- Closes a toy robot's head from behind and houses its loudspeaker.
- Datum: the neck's axis at the torso's top face; the joint with the front half is a plane through this axis.
- Front half: 5.4 mm bosses that end 4 ahead of the joint, at 17 each side, 12.5 high, and on the centre, 46.5 high. A lip 0.8 thick stands 1.2 beyond the joint, inside the outer wall.
- Screws: three 2.6 x 8 tapping screws with heads 4.9 across.
- Loudspeaker: 28 in diameter, 5 deep, 0.5 W. It sounds backwards and must not rattle. The visor lamp's legs end 12 ahead of the joint.
- Torso: the neck turns in a 15.3 hole in a 1.8 wall, with a 10 x 2 rubber ring 8.6 below the top face. It turns 30° each way, until the ear on the front half's part of the flange meets a stop post in the torso.
- Leads from lamp and loudspeaker go down through the neck.
- Pull of 67 N on the head; drops from 0.9 m onto tiles. Small fingers must not reach the cone.
- Yearly need: 60,000.

The loudspeaker sets this piece's shape. It sits 20 mm behind the neck's axis and 26 mm up, in a ring moulded on the wall. The ring locates its edge over 1.5 mm and leaves a 24 mm opening in front of the cone. A dab of glue on the rim stops rattles.

Sound leaves through 19 holes of 2 mm in two rings and a centre: 60 mm² in all, and too small for a finger. They lie along the mould's pull, so they need no slide.

The shell is injection moulded ABS with a 1.8 mm wall. Three wells take the screw heads from behind, and their sockets fit over the front half's bosses, which locates the halves. A rebate 1.35 mm deep receives the lip with 0.1 mm of play.

The other half of the hollow neck peg is moulded on: a 15 mm journal, a 20 mm flange that an ear widens to 26 mm, and the groove for the ring.

CAD program (build123d, mm):

```python
"""Helmet back, drawn as it lies in its mould: X across, Y up from the torso's top face, Z ahead from the joint."""

import math
from collections import namedtuple
from functools import cache
from itertools import pairwise
from build123d import *

WALL = 1.8
DRAFT = 1.0  # degrees, on the skin
FINE_DRAFT = 0.6  # degrees, on recesses, ribs and bosses
GAP = 0.15  # round a piece in its recess
BLEND = 0.8  # edge radius of raised details
RELIEF = 0.6  # height of flat details that follow a face
FAR = 70  # further than any wall lies from its parting
FRONT, BACK = 1, -1
LEAD_IN = 0.3
COVE = WALL / 2
LIP_T, LIP_H, LIP_PLAY, REBATE_H = 0.8, 1.2, 0.1, 1.35  # the inner part of a front half's wall stands on into a rebate in the back half
UNDER = Align.CENTER, Align.CENTER, Align.MAX
PILOT_D, PILOT_DEEPEST, CLEAR_D, BOSS_D = 2.05, 20, 2.9, 5.4
WELL_D, WELL_WALL, SPIGOT = 5.6, 1.3, 1.0
Form = namedtuple("Form", "corners radius level flipped at angle", defaults=(False, (0, 0), 0))


def form(*corners, radius=WALL, level=0):
    """One armour plate or mass: its corners and edge radius. One with a radius under the wall stays solid."""
    return Form(corners, radius, level)


def across(*corners):
    """The corners and their mirror images about the centre plane."""
    return (*corners, *((-c[0], *c[1:]) for c in corners[::-1] if c[0]))


def pair(*forms):
    """Each form on the left and on the right."""
    return (*forms, *(f._replace(flipped=True) for f in forms))


def swung(corners, at, angle):
    """Corners turned about the pull, and moved to a place."""
    c, s = math.cos(math.radians(angle)), math.sin(math.radians(angle))
    return tuple((at[0] + p[0] * c - p[1] * s, at[1] + p[0] * s + p[1] * c, *p[2:]) for p in corners)


def rectangle(u0, u1, v0, v1):
    return ((u0, v0), (u1, v0), (u1, v1), (u0, v1))


def slope(degrees):
    return math.tan(math.radians(degrees))


HELMET = (
    form(*across((24.5, 45, 8), (24.5, 45, -13), (24.5, 3, 12), (24.5, 3, -13), (21, 52, 9), (21, 52, -13), (12, 42, 24), (16, 26, 29), (12, 8, 29), (19, 46, -24), (19, 8, -24)), radius=9),  # skull
    form(*across((22, 27, 19), (22, 46, 14), (22, 46, -6), (17.5, 53.5, 10), (17.5, 53.5, -10), (16.5, 52.7, 20), (13.5, 47.5, 28), (9, 38, 33.5), (6, 22, 35), (18, 28, 28), (20, 43, 22), (13, 48, -19)), radius=8),  # forehead
    form(*across((7.5, 29, 36), (7, 32, 35.7), (15.5, 29.5, 31), (15, 33, 30.6), (20.5, 31.5, 24), (20, 35.5, 23.5), (22.6, 33, 15), (22.2, 37, 15)), radius=1.2),  # brim
    form(*across((28, 18, 6), (28, 7.5, 6), (28, 18, -7), (28, 7.5, -7), (25, 25, 4), (25, 25, -8), (25, 4.5, 10), (23, 4.5, -12), (14, 0.6, 26), (14, 0.6, -8), (21, 15, 23), (18.5, 6.5, 27), (8, 12, 34), (7, 0.6, 35), (18, 8, -19)), radius=2.5),  # jaw
    form(*across((5, 1, 38), (5.5, 11, 39), (8, 0.9, 33), (8, 14, 33), (6, 15.5, 35))),  # chin
    *pair(
        form((26, 42, 4), (26, 42, -7), (26.3, 30, 6), (26.3, 30, -8), (22, 49.5, 6), (22, 49.5, -8), (23, 28.5, 12), (23, 43, 12), (16, 50.5, 5), (16, 50.5, -7), (20, 29, 0), radius=BLEND),  # ear plate
        form((5, 13.5, 36), (6, 16.5, 35), (19, 25, 24), (22.5, 22, 21), (20, 16, 25), (12, 12.5, 32.5), (23, 31, 16), (19, 31, 22), radius=BLEND),  # cheek
        form((7, 1.5, 36.5), (7, 8, 37), (15, 10, 32.5), (15, 2.5, 31.5), (18, 12, 27.5), (17.5, 4, 26.5), radius=BLEND),  # breather
    ),
)
BROW_PLATE = across((6.2, 31.5), (4.2, 37))
PEG_COLLAR_R = 11
PEG_FLANGE_R = 10
EAR_AT = 2.5
STOP_BEVEL = 29
RING_BORE = 10
RING_BEHIND = 2.3
PEG = (-0.4, -0.2, 2.1, 2.25)  # the collar's end, the journal's two ends and the flange's start
PEG_STUB = ((-RING_BEHIND, PEG_FLANGE_R), (-2.1, 6.2), (-1.35, 6.2), (-1.25, RING_BORE / 2), (1.25, RING_BORE / 2), (1.3, 5.7), (2.4, 5.7), (3, 5.1), (3.1, 3))  # from the ring
PEG_BORE, STUB_BORE_R = (-2.6, -2.4, 2.4, 2.6), 3.3  # the same four places inside
Swivel = namedtuple("Swivel", "stop turn squeeze ear_r ring_at journal_r bore_r collar_wall")  # the two sides of the stop post, the range, the squeeze on the friction ring, the ear's radius, the ring's place, the journal, its bore, and the collar's wall
NECK = Swivel((-1.5, 1.5), (-30, 30), 0.15, 13, 8.6, 7.5, 4.5, WALL)
NECK_COLLAR = 3.5
HELMET_POSTS = ((-17, 12.5, 4), (17, 12.5, 4), (0, 46.5, 4))
SPEAKER_AT, SPEAKER_SEAT = (0, 26), -20
SPEAKER_D = 28
SPEAKER_OPEN = 24
GRILLE_D, GRILLE_RINGS = 2, ((0, 1), (4.2, 6), (8.4, 12))


def convex(points):
    """The convex outline round some points, anticlockwise."""
    def chain(row):
        out = []
        for p in row:
            while len(out) > 1 and (out[-1][0] - out[-2][0]) * (p[1] - out[-2][1]) - (out[-1][1] - out[-2][1]) * (p[0] - out[-2][0]) < 1e-6:
                out.pop()
            out.append(p)
        return out[:-1]

    row = sorted({(round(p[0], 9), round(p[1], 9)) for p in points})
    return chain(row) + chain(row[::-1])


def sides(outline):
    """Each side's first corner and outward normal."""
    ends = list(zip(outline, (*outline[1:], outline[0])))
    way = math.copysign(1, sum(a[0] * b[1] - a[1] * b[0] for a, b in ends))
    return [(a, Vector(b[1] - a[1], a[0] - b[0]).normalized() * way) for a, b in ends]


def grown(outline, by):
    edges = sides(outline)
    return [tuple(Vector(*p) + (m + n) * (by / (1 + m.dot(n))))[:2] for (_, m), (p, n) in zip(edges[-1:] + edges, edges)]


@cache
def skeleton(f):
    """A form's corners, drawn in by its edge radius, and the outline on the parting that gives every side its draft."""
    heights = [c[2] - f.level for c in f.corners]
    heights = [h and h * (1 - f.radius / (max(heights) if h > 0 else -min(heights))) for h in heights]
    columns = []
    for column in list(zip(*f.corners))[:2]:
        low, high = min(column), max(column)
        under, over = (f.radius + max(way * (c - end) + abs(h) * slope(DRAFT) for c, h in zip(column, heights)) for way, end in ((-1, low), (1, high)))
        columns.append([low + under + (c - low) * (1 - (under + over) / (high - low)) for c in column])
    points = list(zip(*columns, heights))
    waist = rectangle(-500, 500, -500, 500)
    for _, n in sides(convex(points)):
        reach = max(n.X * u + n.Y * v + abs(h) * slope(DRAFT) for u, v, h in points)
        kept = []
        for p, q in zip(waist, (*waist[1:], waist[0])):
            s, t = (n.X * c[0] + n.Y * c[1] - reach for c in (p, q))
            kept += [p] * (s <= 0) + ([tuple(p[k] + (q[k] - p[k]) * s / (s - t) for k in (0, 1))] if s * t < 0 else [])
        waist = kept
    return [(u, v, h + f.level) for u, v, h in points if h], waist


def flat_sided(outlines):
    """The solid that some flat faces enclose."""
    return Solid(Shell([Face(Wire.make_polygon(outline)) for outline in outlines]))


@cache
def facets(f):
    """The faceted solid through a form's skeleton, one face to a plane."""
    points, waist = skeleton(f)
    corners, faces = [Vector(p) for p in (*points, *((u, v, f.level) for u, v in waist))], {}
    middle = sum(corners, Vector()) / len(corners)
    with BuildPart() as wrapped:
        ConvexPolyhedron(corners)
    for face in wrapped.faces():
        at, normal = face.center(), face.normal_at()
        plane = Plane(at, z_dir=normal * math.copysign(1, normal.dot(at - middle)))
        on = tuple(k for k, c in enumerate(corners) if abs((c - at).dot(normal)) < 1e-7)
        flat = {(round((corners[k] - at).dot(plane.x_dir), 9), round((corners[k] - at).dot(plane.y_dir), 9)): corners[k] for k in on}
        faces[on] = [flat[p] for p in convex(flat)]
    return flat_sided(faces.values())


@cache
def mass(f, inset=0):
    """A form with its edges blended; with an inset of one wall, the room inside it."""
    if f.at != (0, 0) or f.angle:
        return Pos(*f.at) * Rot(0, 0, f.angle) * mass(f._replace(at=(0, 0), angle=0), inset)
    if f.flipped:
        return mass(f._replace(flipped=False), inset).mirror(Plane.YZ)
    return facets(f).offset_3d([], f.radius - inset, tolerance=1e-6, kind=Kind.ARC) if f.radius > inset else facets(f)


def united(shapes):
    *rest, last = (solid for shape in shapes for solid in shape.solids())
    return Part(last.fuse(*rest).solids())


def masses(forms):
    return [mass(f, 0) for f in forms]


@cache
def room(forms, wall=WALL):
    return united(mass(f, wall) for f in forms if f.radius >= WALL)


def prism(outline, start, end, grow=0.0, draft=FINE_DRAFT):
    """An outline drawn out along the pull. It narrows from start to end by the draft; a negative draft widens it."""
    near, far = ([(u, v, h) for u, v in grown(outline, by)] for h, by in ((start, grow), (end, grow - abs(end - start) * slope(draft))))
    return flat_sided([near, far, *([near[k - 1], near[k], far[k], far[k - 1]] for k in range(len(near)))])


def embossed(f, outlines, side=FRONT):
    """Flat plates and ribs that follow a form's face."""
    reach = max(side * c[2] for c in f.corners) + 2 * RELIEF
    with BuildPart() as raised:
        add([prism(outline, 0, side * reach, reach * slope(FINE_DRAFT)) for outline in outlines])
        add(mass(f, -RELIEF), mode=Mode.INTERSECT)
    return raised.solids()


def lathed(profile, at, arc=360):
    """A closed profile of (along, radius) turned about the X axis of a plane."""
    return Solid.revolve(Face(Wire.make_polygon([at.from_local_coords(corner) for corner in profile])), arc, Axis(at.origin, at.x_dir))


def spindle(stations, at):
    """A solid of revolution through stations of (along, radius)."""
    return lathed([(stations[0][0], 0), *stations, (stations[-1][0], 0)], at)


def upright(at, level=0, side=1):
    """A plane whose X runs along the pull, from a place at a height."""
    return Plane((at[0], at[1], level), x_dir=(0, 0, side), z_dir=(0, 1, 0))


def lying(at, angle, level=0):
    """A plane whose X lies in the parting."""
    return Plane((at[0], at[1], level), x_dir=swung([(1, 0, 0)], (0, 0), angle)[0], z_dir=(0, 0, 1))


def post(at, diameter, start, end, draft=0.0):
    """A round post or pin along the pull, widening from start to end by the draft."""
    return spindle([(0, diameter / 2), (abs(end - start), diameter / 2 + abs(end - start) * slope(draft))], upright(at, start, math.copysign(1, end - start)))


def ceiling(inside, at, side):
    """How far a room reaches along the pull at a place."""
    return side * max(side * point.Z for point, _ in inside.find_intersection_points(Axis((at[0], at[1], 0), (0, 0, 1))))


def pilot(at, mouth, end):
    """A screw's pilot hole, with its lead-in."""
    depth, r = min(abs(end - mouth), PILOT_DEEPEST), PILOT_D / 2
    return spindle([(-0.2, r + LEAD_IN + 0.2), (LEAD_IN, r), (depth, r - depth * slope(FINE_DRAFT))], upright(at, mouth, math.copysign(1, end - mouth)))


def well_bore(at, side):
    """The socket for the other half's boss, the screw's clearance hole and the well for its head."""
    socket = BOSS_D / 2 + 0.1
    return spindle([(-SPIGOT - 0.1, socket + LEAD_IN), (LEAD_IN - SPIGOT, socket), (0, socket), (0, CLEAR_D / 2), (WALL, CLEAR_D / 2), (WALL, WELL_D / 2), (FAR, WELL_D / 2 + FAR * slope(FINE_DRAFT))], upright(at, at[2], side))


def seam(forms, side, ports, recess=None):
    """The room and the inner part of its wall, just behind the parting: the back half loses it as a rebate, the front half keeps it as a lip that stops at each port."""
    outer, depth = (WALL - LIP_T, LIP_H) if side == FRONT else (WALL - LIP_T - LIP_PLAY, REBATE_H)
    breaks = [(convex([(corner.X, corner.Y) for corner in section(port, Plane.XY.offset(0.05), mode=Mode.PRIVATE).vertices()]), LIP_PLAY) for port in ports if side == FRONT]
    gaps = [prism(outline, 1, -2 * depth, gap, -FINE_DRAFT) for outline, gap in (*breaks, *([(recess, GAP + outer)] if recess else []))]
    layer = prism(rectangle(-450, 450, -450, 450), -depth, 0.5, draft=0)
    band = united(mass(f, outer) & layer for f in forms if f.radius >= WALL and min(c[2] for c in f.corners) < 0)
    return band.cut(*gaps) if gaps else band


def edges_at(shape, places):
    """The edges whose middles lie nearest to some places."""
    middles = [(edge.center(), edge) for edge in shape.edges()]
    return [min(middles, key=lambda middle: (middle[0] - Vector(place)).length)[1] for place in places]


def pocket(top, outline, floor, rounded=()):
    """A panel's recess. Its floor is rounded into the wall along a run of its corners."""
    with BuildPart() as recess:
        add(prism(outline, floor, top, GAP, -FINE_DRAFT))
        if rounded:
            fillet(edges_at(recess, [((a[0] + b[0]) / 2, (a[1] + b[1]) / 2, floor) for a, b in pairwise(rounded)]), COVE)
    return recess.part


def void(inside, side, level=0, recesses=(), tapped=(), wells=(), keep=(), lip=None, coves=()):
    """All that is cut from a skin to leave the shell on one side of its parting.

    recesses: as for pocket. tapped, wells: place and joint height of the bosses that screws bite into, and of
    the wells that take the screws' heads and locate the other half's bosses. keep: ribs and pads that stay in the room. lip: the seam.
    coves: the room's edges that are rounded.
    """
    bosses = [post(p, BOSS_D, p[2], level + side * FAR, FINE_DRAFT) for p in tapped]
    tubes = [post(p, WELL_D + 2 * WELL_WALL, p[2] - side * SPIGOT, level + side * FAR, FINE_DRAFT) for p in wells]
    housings = [prism(outline, floor - side * WALL, level + side * FAR, GAP + WALL, -FINE_DRAFT) for outline, floor, *_ in recesses]
    hollow = inside.cut(*housings) if housings else inside
    if coves:
        hollow = hollow.fillet(COVE, edges_at(hollow, coves))
    pilots = [pilot(p, p[2], ceiling(hollow, p, side)) for p in tapped]
    other_half = prism(rectangle(-450, 450, -450, 450), level, level - side * 2 * FAR, draft=0)
    if lip:
        other_half = other_half.cut(lip) if side == FRONT else other_half.fuse(lip)
    hollow = united([other_half, hollow])
    if bosses or tubes or keep:
        hollow = hollow.cut(*(solid for shape in (*bosses, *tubes, *keep) for solid in shape.solids()))
    return [*hollow.solids(), *(pocket(level + side * FAR, *recess) for recess in recesses), *pilots, *(well_bore(p, side) for p in wells)]


def stop_face(side):
    """A side of the stop post, seen along the peg. Far from the middle it is bevelled to a radial face, so that the ear ends square."""
    return (side, abs(side) / slope(STOP_BEVEL)), (side, FAR)


def swivel_peg(at, collar, swivel):
    """Collar, journal, flange and the stub for the friction ring. The flange's ear has a gap whose ends meet the stop post flat."""
    (low, high), (back, forward), end = swivel.stop, swivel.turn, swivel.ring_at - RING_BEHIND
    gap = ((0, 0), *swung(stop_face(high + 0.05), (0, 0), -forward), (0, FAR), *swung(stop_face(low - 0.05)[::-1], (0, 0), -back))
    journal = zip(PEG, (PEG_COLLAR_R, swivel.journal_r, swivel.journal_r, PEG_FLANGE_R))
    with BuildPart() as ear:
        add(lathed(((EAR_AT - 0.15, 9), (EAR_AT, swivel.ear_r - 2), (EAR_AT + 1.6, swivel.ear_r), (end - 0.2, swivel.ear_r), (end - 0.05, 9)), at))
        with BuildSketch(Plane(at.origin, x_dir=at.y_dir, z_dir=at.x_dir)):
            Polygon(*gap, align=None)
        extrude(amount=swivel.ring_at, mode=Mode.SUBTRACT)
    return united([spindle([(-collar, PEG_COLLAR_R), *journal, *((swivel.ring_at + s, r) for s, r in PEG_STUB)], at), ear.part])


def swivel_bore(at, collar, swivel):
    """The way for the wires. It widens inside a flange that is thick enough to be cored out."""
    start, end, bore, cored = EAR_AT + 1.5, swivel.ring_at - RING_BEHIND - 1.7, STUB_BORE_R, PEG_FLANGE_R - WALL
    chamber = ((start, bore), (start + 0.1, cored), (end - 0.1, cored), (end, bore)) if end - start > WALL else ()
    mouth = PEG_COLLAR_R - swivel.collar_wall
    journal = zip(PEG_BORE, (mouth, swivel.bore_r, swivel.bore_r, bore))
    return spindle([(-collar - 2.5, mouth), *journal, *chamber, (swivel.ring_at + PEG_STUB[-1][0] + 0.5, bore)], at)


NECK_PEG = lying((0, 0), -90)


@cache
def helmet_skin():
    return united([*masses(HELMET), *embossed(HELMET[1], [BROW_PLATE]), swivel_peg(NECK_PEG, NECK_COLLAR, NECK)])


def helmet_ports():
    return [swivel_bore(NECK_PEG, NECK_COLLAR, NECK)]


r = SPEAKER_D / 2
seat = lathed([(-SPEAKER_SEAT - 1.5, r + 0.15), (-SPEAKER_SEAT - 1.5, r + 1.4), (FAR, r + 2), (FAR, SPEAKER_OPEN / 2 - 0.6), (-SPEAKER_SEAT, SPEAKER_OPEN / 2), (-SPEAKER_SEAT, r + 0.1)], upright(SPEAKER_AT, 0, BACK))
with BuildPart() as helmet:
    add(helmet_skin(), clean=False)
    add([*void(room(HELMET), BACK, wells=HELMET_POSTS, keep=[seat], lip=seam(HELMET, BACK, helmet_ports())), *helmet_ports()], mode=Mode.SUBTRACT)
    grille = [swung([(radius, 0)], SPEAKER_AT, 360 * k / count)[0] for radius, count in GRILLE_RINGS for k in range(count)]
    with Locations(*((u, v, SPEAKER_SEAT) for u, v in grille)):
        Cylinder(GRILLE_D / 2, 3 * WALL, align=UNDER, mode=Mode.SUBTRACT)

result = helmet.part
```
